Two latch shafts in a circuit breaker each run in a needle bearing at their loaded end. The bearing is a drawn cup, 12 x 16 x 10 mm, but the partition that should hold it is only 4 mm thick. Please design a housing for it.

The partition has a reamed 20 mm hole. Its left face is the datum. A return spring lies against that face, so nothing may stand out there; the right side is free. A washer on the shaft, 18 mm across, runs against the housing's right end, which should be 10 mm from the datum.

The greater load is on the closing latch: 350 N at 117 mm of a 134 mm span puts about 310 N on this bearing. The shafts turn 16° at most. The partition is already welded and powder coated when the housing goes in. Two per breaker, 2,400 a year, indoors.

In the bare partition only 4 of the bearing's 10 mm would be held. The housing is a short sleeve that supports all of it: 4 mm sit in the plate and 6 mm stand out on the free side, so the left face stays flush.

The seat is 19.98 mm, and is glued into the 20 mm hole with retaining compound. This joint carries 310 N easily and needs no weld, which would warp the bore and burn the coat. The part outside is 22 mm across, and its 1 mm shoulder stops the housing at the right depth and holds it square while the compound sets.

The bore is 15.98 mm, to grip the drawn cup, which takes its roundness from the housing. Two millimetres of wall remain under the seat and 3 beyond it. Seat and bore are turned in one holding, so the shaft lines up with the partition's hole.

A press fit would need no compound, but it squeezes the bore. With a 20.04 mm seat, about 0.8 of the 0.04 mm comes through 2 mm of wall, so the bore closes by some 0.03 mm in the plate. That is about all the running clearance the needle bearing has, and a latch shaft that binds may fail to release. The glued seat has 0.02 mm of room in the hole, so the plate doesn't squeeze the bore. The bearing is pressed in only when the compound has set, so that none creeps among the needles.

Free-cutting steel suits such a small turned part. It is zinc plated with its fits masked.

The part in CadQuery (millimetres):

```python
"""Latch housing."""

import cadquery as cq

PLATE = 4
GLUE = 0.02  # comes off a seat that is glued in with retaining compound
CUP = 0.02
EDGE = 0.4  # chamfer on turned ends and bores
LATCH_NEEDLES = (16, 12, 10)
HOUSING_SEAT = 20

seat, rim, long = (HOUSING_SEAT - GLUE) / 2, 11, LATCH_NEEDLES[2]

result = (
    cq.Workplane("XY")
    .circle(seat)
    .extrude(PLATE)
    .faces(">Z")
    .workplane()
    .circle(rim)
    .extrude(long - PLATE)
    .faces(">Z")
    .workplane()
    .hole(LATCH_NEEDLES[0] - CUP)
    .faces("<Z or >Z")
    .edges()
    .chamfer(EDGE)
)
```
